- Lifts a thin steel dust strip over a moving carriage. The strip stands still and the guide slides along under it.
- Datum: the guide's seat on the carriage, y along the travel; mm.
- Seat: flat, 24 wide and 26 long, with two holes 3 across and 3.5 deep at y ±8.
- Strip: spring steel, 23 wide and 0.15 thick. Its underside passes 2.8 above the seat and leaves at 16° on both sides. Its strain must stay under 0.3%.
- The strip's own pressure is downward at all times.
- Speed 250 mm/s, 432 km a year, dry dust, no lubrication.
- 1,500 a year.

This is a sliding shoe that must not scratch or wear the strip, so I choose acetal, which slides dry on steel. It is injection moulded, gated at a side so that the running face stays clean.

The top is an arc of 40 mm radius. Bent round it, the strip strains 0.15 / (2 x 40) = 0.19%, under the limit. On that arc a 16° slope is reached 11 mm from the centre. The guide is 25 mm long, so the strip lifts off before the ends at 12.5 mm and never runs over an edge. There the guide is still 0.8 mm thick.

The base is 23 mm wide, with 0.5 mm clear each side in its seat. Two pegs, 2.8 mm across and 3 mm long, locate it. It needs no screws, because the strip holds it down. The pegs' tips are chamfered 0.3 mm to find their holes.

CAD program (CadQuery, mm):

```python
"""Strip guide."""

import cadquery as cq

BED_H = 47
SADDLE_W, SADDLE_L, PEG_D, PEG_L, PEG_PITCH = 23, 25, 3, 3, 16  # pegs locate the strip guide and the strip holds it down
ARCH_TOP = 49.8
ARCH_R = 40

saddle = cq.Sketch().rect(SADDLE_W, SADDLE_L).vertices().fillet(2)
arch = (
    cq.Workplane("YZ", origin=(0, 0, ARCH_TOP - BED_H - ARCH_R))
    .circle(ARCH_R)
    .extrude(SADDLE_W, both=True)
)
pegs = (
    cq.Workplane("XY")
    .rarray(1, PEG_PITCH, 1, 2)
    .circle(PEG_D / 2 - 0.1)
    .extrude(-PEG_L)
)

guide = (
    cq.Workplane("XY")
    .placeSketch(saddle)
    .extrude(ARCH_TOP - BED_H + 1, taper=2)
    .intersect(arch)
    .union(pegs)
    .faces("<Z")
    .edges()
    .chamfer(0.3)
)

result = guide
```
